The swinging boom of a loading arm is a hollow beam, closed on its vertical centre plane by a half of opposite hand. Design the left half. Datum: the swing axis, at the middle of its bearing tube.

That tube is 80 mm across and reaches 91 mm up and down. At x = 1,270 mm stands a 56 mm sleeve, from 29.5 to 128.5 mm high. The boom may be 46 mm wide in all. A hook carries 300 kg at x = 1,470 mm.

Inside, strips 38 mm wide and 2 mm thick back the top and bottom seams. They keep that width to x = 400 and taper out at 900. Straps 6 mm thick lie under them as far as 290. A cable enters and leaves from below on the centre plane, at x = 158 and 1,120 mm, through 16 mm grommet holes.

It is hosed down daily. 60 a year.

Bending falls steadily from the bearing tube to the tip, so the half is a tapered channel: 165 mm deep at the swing axis and 87 mm at the sleeve. Both ends then fit within the tubes' heights, with room for a weld above and below.

It is 2 mm 304, laser-cut and folded twice, with flanges that reach 23 mm to the centre plane. An open half lets strips and straps be welded to the tube before the beam is closed.

The two halves together are worst where the strips end, at x = 900: 2,943 N × 570 mm / 16,400 mm³ = 102 MPa, against a yield of 210. At x = 290, where the straps end, it is 96 MPa.

The flanges are coped to both tubes with a 0.2 mm gap, and the side wall runs on past them to weld along the tubes' flanks. Each cable hole is centred on the seam, so this half has a half-round of 8 mm radius at both places.

The part in FreeCAD (millimetres):

```python
"""Boom half left. A tapered channel whose flanges are coped to the barrel and the sleeve."""

import math
import FreeCAD as App
import Part
from FreeCAD import Vector


def sin(degrees):
    return math.sin(math.radians(degrees))


def cos(degrees):
    return math.cos(math.radians(degrees))


BOOM = 1270
WELD_GAP = 0.2
GROMMET_HOLE = 16
BARREL_D = 80
BARREL_L = 182
BOOM_W, BOOM_T = 46, 2
BOOM_ROOT, BOOM_TIP = (-78, 87), (36, 123)  # underside and top
BOOM_CABLE_IN, BOOM_CABLE_OUT = 158, BOOM - 150
SLEEVE_D = 56


def boom_bottom(x):
    return BOOM_ROOT[0] + (BOOM_TIP[0] - BOOM_ROOT[0]) * x / BOOM


def boom_top(x):
    return BOOM_ROOT[1] + (BOOM_TIP[1] - BOOM_ROOT[1]) * x / BOOM


def side_plate(points, y, thickness):
    """A plate with its outline given in x and z, from y towards +y."""
    corners = [Vector(x, y, z) for x, z in points]
    return Part.Face(Part.makePolygon(corners + corners[:1])).extrude(Vector(0, thickness, 0))


BOOM_BELLY = math.degrees(math.atan2(BOOM_TIP[0] - BOOM_ROOT[0], BOOM))

w, flat = BOOM_W / 2, BOOM_W / 2 - 2 * BOOM_T
reach = [[math.sqrt((d / 2 + WELD_GAP) ** 2 - y ** 2) for d in (BARREL_D, SLEEVE_D)] for y in (flat, w - BOOM_T)]
(root, tip), (tab_root, tab_tip) = ((a, BOOM - b) for a, b in reach)
channels = []
for wall in (0, BOOM_T):
    low = wall / cos(BOOM_BELLY)
    channel = side_plate([(0, BOOM_ROOT[0] + low), (BOOM, BOOM_TIP[0] + low), (BOOM, BOOM_TIP[1] - wall), (0, BOOM_ROOT[1] - wall)], 0, w - wall)
    long_edges = []
    for e in channel.Edges:
        if e.Length > BOOM / 2 and e.CenterOfMass.y > w - wall - 0.01:
            long_edges.append(e)
    channels.append(channel.makeFillet(2 * BOOM_T - wall, long_edges))
half = channels[0].cut(channels[1])

# plan of the channel between the barrel and the sleeve
z = -BARREL_L
root_low, root_high = Vector(root, -flat, z), Vector(root, flat, z)
tip_low, tip_high = Vector(tip, -flat, z), Vector(tip, flat, z)
root_end, tip_end = Vector(root, 2 * w, z), Vector(tip, 2 * w, z)
plan = Part.Wire([
    Part.Arc(root_low, Vector(BARREL_D / 2 + WELD_GAP, 0, z), root_high).toShape(),
    Part.LineSegment(root_high, root_end).toShape(),
    Part.LineSegment(root_end, tip_end).toShape(),
    Part.LineSegment(tip_end, tip_high).toShape(),
    Part.Arc(tip_high, Vector(BOOM - SLEEVE_D / 2 - WELD_GAP, 0, z), tip_low).toShape(),
    Part.LineSegment(tip_low, root_low).toShape(),
])
half = half.common(Part.Face(plan).extrude(Vector(0, 0, 2 * BARREL_L)))

# the side wall reaches on to both tubes
inset = 3 * BOOM_T
tab = side_plate([(tab_root, boom_bottom(tab_root) + inset), (tab_tip, boom_bottom(tab_tip) + inset), (tab_tip, boom_top(tab_tip) - inset), (tab_root, boom_top(tab_root) - inset)], w - BOOM_T, BOOM_T)
half = half.fuse(tab).removeSplitter()

up = Vector(-sin(BOOM_BELLY), 0, cos(BOOM_BELLY))
for x in (BOOM_CABLE_IN, BOOM_CABLE_OUT):
    start = Vector(x, 0, boom_bottom(x)) - up * (2 * BOOM_T)
    half = half.cut(Part.makeCylinder(GROMMET_HOLE / 2, 4 * BOOM_T, start, up))

result = half.removeSplitter()
Part.show(result)
```
